The crew sees the drone from below by a glowing arc at the inner end of each duct's outlet. I need the piece that glows.

Coordinates: x outward from the drone's centre along the duct, z 0 at the frame's underside. The shell's opening is rounded at this end: it starts at x 27 and passes (35, ±27), (46, ±37) and (53, ±42). Its lip rises from z −56 at x 32 through −50 at 42 to −34 at 53. The grille above leaves a strip 6 mm high over the lip, up to x 57, and the guide is bonded to it.

An LED filament, 130 x 1.5 mm and shining all round, lies along the back, 3.5 mm above the lip. At x 26.5, z −55 the inner end should rest on the shell's lip, which rises outward there by 40°, so that the grille is supported. Quantity: 8,000 a year.

The strip's outline and height are given, so what is left is the wall, the light and the rest at the inner end.

Diffusing polycarbonate hides the single points of the filament. The wall is 1.3 mm at the lip and grows to about 1.55 at the top, because both sides have 1.2° of draft. It stands about 0.45 mm inside the shell's edge, so paint and tolerances don't make it bind. The back is smooth, and the filament is fixed straight to it.

At the inner end a heel 8 mm wide reaches out over the shell's lip. Its underside is cut at 40° to match, so it sits on a face and not on an edge. The outer ends stop 0.1 mm short of the grille's ring. The mould parts along the top, with the gate at the heel, where the shell covers it. Behind the wall the parting steps down 2.5 mm to the heel's top, so the mould's upper half forms the back there. The draft of the rest of the back would trap it by 0.05 mm, so above the heel, over its whole width, the back leans 3° the other way. The step's two sides lean as much, because the mould's halves shut on each other along them. The wall is about 1.3 mm at the top there, and the adhesive fills the 0.1 mm that this opens between wall and filament.

The model, in CadQuery:

```python
"""Arc light guide. Here z counts from the floor: the frame's underside, the brief's z 0, is at z 454."""

import math
import cadquery as cq

DRAFT, SHUT_OFF = 0.6, 3  # SHUT_OFF: the lean of an edge along which a mould's halves shut on each other
MOUTH = [(128, 0), (126, 12.5), (120.5, 25.5), (107, 35), (90, 40.3), (70, 43.3), (60, 43.3), (53, 42), (45.7, 36.9), (40.2, 31.9), (35.4, 26.6), (30.6, 21), (27.6, 13.4), (27, 0)]
LIP_LINE = [(15, 398), (22, 398), (28, 398), (32, 398), (37, 399.5), (42, 403.5), (47, 412), (53, 421), (60, 425.5), (75, 430.5), (100, 436.5), (125, 441.5), (140, 444.5)]
RING_GAP, RING_T = 0.3, 1.6
ARC_END, ARC_H = 57, 6  # the arc light
ARC_LIFT = 3.5  # its filament runs along the guide's back, this far above the lip
HEEL, HEEL_W, HEEL_SLOPE = (26.5, 0, 399), 8, 40  # where the grille's inner end rests on the shell's lip


def lean(height, angle=DRAFT):
    return height * math.tan(math.radians(angle))


def closed(points):
    return cq.Wire.assembleEdges([cq.Edge.makeSpline(points, periodic=True, parameters=list(range(len(points) + 1)))])


def side_line(table, lift=0.0):
    """The smooth cubic curve that has the table's points as its poles."""
    p = [cq.Vector(x, z) for x, z in table]
    knots = [
        p[0],
        (p[1] * 3 + p[2] * 7 + p[3] * 2) * (1 / 12),
        *((a + b * 4 + c) * (1 / 6) for a, b, c in zip(p[2:-4], p[3:-3], p[4:-2])),
        (p[-2] * 3 + p[-3] * 7 + p[-4] * 2) * (1 / 12),
        p[-1],
    ]
    ends = [(p[1] - p[0]) * 3, (p[-1] - p[-2]) * 3]
    return cq.Workplane("XZ", origin=(0, 70, lift)).spline(knots, tangents=ends, parameters=list(range(len(knots))), scale=False)


def height(line, x):
    low, high = 0.0, 1.0
    for _ in range(16):
        middle = (low + high) / 2
        low, high = (middle, high) if line.positionAt(middle).x < x else (low, middle)
    return line.positionAt(low).z


def under(table, lift=0.0):
    """All that lies under a side profile, across the whole duct."""
    return side_line(table, lift).lineTo(table[-1][0], 370).lineTo(table[0][0], 370).close().extrude(140)


def mouth_plan():
    return cq.Edge.makeSpline([cq.Vector(x, y, 0) for x, y in MOUTH + [(x, -y) for x, y in MOUTH[-2:0:-1]]], periodic=True)


def mouth(inset=0.0, draft=0.0):
    """The upright prism of a mouth; its sides lie inset inside it at the lip and open upward by draft."""
    plan, line = mouth_plan(), side_line(LIP_LINE).val()
    marks = [(plan.positionAt(k / 72), plan.tangentAt(k / 72).cross(cq.Vector(0, 0, 1))) for k in range(72)]
    marks = [(p, out, height(line, p.x)) for p, out in marks]
    ends = [closed([p + out * (lean(z - lip, draft) - inset) + cq.Vector(0, 0, z) for p, out, lip in marks]) for z in (392, 460)]
    return cq.Workplane(obj=cq.Solid.makeLoft(ends, True))


def rib(x0, x1, thick, root, tip, draft=DRAFT):
    """A rib along X between two heights: thick at its tip, wider at its root."""
    grow = lean(abs(tip - root), draft)
    return (
        cq.Workplane("XY", origin=((x0 + x1) / 2, 0, root))
        .rect(x1 - x0 + 2 * grow, thick + 2 * grow)
        .workplane(offset=tip - root)
        .rect(x1 - x0, thick)
        .loft(ruled=True)
    )


def mouth_ring(draft=DRAFT):
    return mouth(RING_GAP + 0.15, draft).cut(mouth(RING_GAP + RING_T - 0.15, -draft))


slope = math.radians(HEEL_SLOPE)
above_heel = cq.Workplane(cq.Plane(HEEL, (0, 1, 0), (-math.sin(slope), 0, math.cos(slope)))).rect(50, 50).extrude(50)
heel = rib(HEEL[0] - 0.7, HEEL[0] + 1.4, HEEL_W, LIP_LINE[0][1] + ARC_LIFT, HEEL[2] - 0.4, 1).intersect(above_heel)

light = (
    mouth_ring(2 * DRAFT)
    .union(heel)
    # behind the wall the mould's upper half reaches down to the heel's top, so the back leans the other way there
    .cut(rib(HEEL[0] - 2, HEEL[0] + 0.9, HEEL_W + 0.2, LIP_LINE[0][1] + ARC_H + 1, LIP_LINE[0][1] + ARC_LIFT, SHUT_OFF))
    .cut(under(LIP_LINE))
    .intersect(under(LIP_LINE, ARC_H))
    .intersect(cq.Workplane("YZ", origin=(ARC_END - 0.1, 0, 0)).rect(200, 1000).extrude(-100))
)

result = light
```
